- Backs the foam seal along the top of a sloping service door, between its two hinges.
- Datum: the lower outer edge of a horizontal 50 mm square steel tube (5 mm corners) above the door, at mid-length.
- The seal's back lies in a plane leaning 16° from vertical, its foot outward. At the datum's height the plane is 13 mm outside the tube.
- The seal covers the band from 35 to 55 mm down that slope.
- Hinge seats carry the seal on from ±627 mm. The hinge bodies start at ±615 mm and fill the slope from its top to 26 mm down.
- The foam presses with about 0.03 N/mm².
- Outdoor cabinet, damp air.
- Needed: 80 a year.

A strip with one bend does this: a sloping leg for the seal and a flat flange that is welded under the tube. It is 3 mm S235, laser-cut, folded through 74° and powder coated with the frame.

The leg is 55 mm long and ends level with the seal's lower edge. The flange reaches 15 mm under the tube, past its rounded corner.

At its foot the strip is 1252 mm long and stops 1 mm short of each hinge seat. It keeps that length up to 33 mm down the slope, 2 mm past the seal's upper edge. There each end steps in by 18 mm, because the hinge bodies are wider than their seats; 7 mm stays clear below and beside them.

A plain taper from the foot to the bend, just as clear of the hinge bodies, would cut through the seal's band. At the seal's upper edge the gap to each hinge seat would grow to about 14 mm, where nothing backs the foam. With the step it stays 1 mm over the whole band.

The foam gives 0.6 N per mm of length, some 45 mm from the bend. That is 18 MPa and, with the flange's own bending, about 0.1 mm of deflection, so the seal stays evenly squeezed. At each end 18 mm of the foot overhang. With their load on the next 18 mm of the leg, the figures double there, to 36 MPa and about 0.2 mm, which the foam takes up.

The model, in CadQuery:

```python
"""Door lintel. Backs the door seal between the hinges, and is welded under the top tube.
x runs along the tube, y inward and z up; the brief's datum, the tube's lower outer edge, lies at (0, 243, 785)."""

from math import atan2, cos, sin, tan
import cadquery as cq

Z_WAIST = 1085
Z_TOP = 1920
Y_WAIST = 900
Y_TOP = 660
SKIN = 2
LEAN_UP = atan2(Y_WAIST - Y_TOP, Z_TOP - Z_WAIST)  # radians
TUBE = 50
RING_Y = 632
SEAL_T = 2
HINGE_X = 640
REBATE_T = 3
REBATE_V = (763, 788)
HINGE_SEAT_HALF = 13
FOOT_H = 22  # height of the full-length foot, 2 more than the seal's band
STEP = 18  # from there up each end stands back, clear of the hinge body


def spot(v, depth):
    """The (y, z) of a point v up the leaning facet and depth inward of it."""
    return v * sin(LEAN_UP) + depth * cos(LEAN_UP), v * cos(LEAN_UP) - depth * sin(LEAN_UP)


def rise(point, z):
    """Where the leaning line through a point reaches height z."""
    return point[0] + (z - point[1]) * tan(LEAN_UP), z


under, half = Z_TOP - TUBE - Z_WAIST, HINGE_X - HINGE_SEAT_HALF - 1
tip = Y_WAIST - RING_Y - 10
front, back = SKIN + SEAL_T, SKIN + SEAL_T + REBATE_T
outer_foot, inner_foot = spot(REBATE_V[0], front), spot(REBATE_V[0], back)
outer_bend, inner_bend = rise(outer_foot, under), rise(inner_foot, under - REBATE_T)

sheet = (
    cq.Workplane("YZ")
    .polyline([outer_foot, outer_bend, (tip, under), (tip, under - REBATE_T), inner_bend, inner_foot])
    .close()
    .extrude(half - STEP, both=True)
    .edges(cq.selectors.NearestToPointSelector((0, *outer_bend)))
    .fillet(2 * REBATE_T)
    .edges(cq.selectors.NearestToPointSelector((0, *inner_bend)))
    .fillet(REBATE_T)
)

# the foot, square over all of the seal's band
foot = (
    cq.Workplane("YZ")
    .polyline([outer_foot, spot(REBATE_V[0] + FOOT_H, front), spot(REBATE_V[0] + FOOT_H, back), inner_foot])
    .close()
    .extrude(half, both=True)
)

result = sheet.union(foot)
```
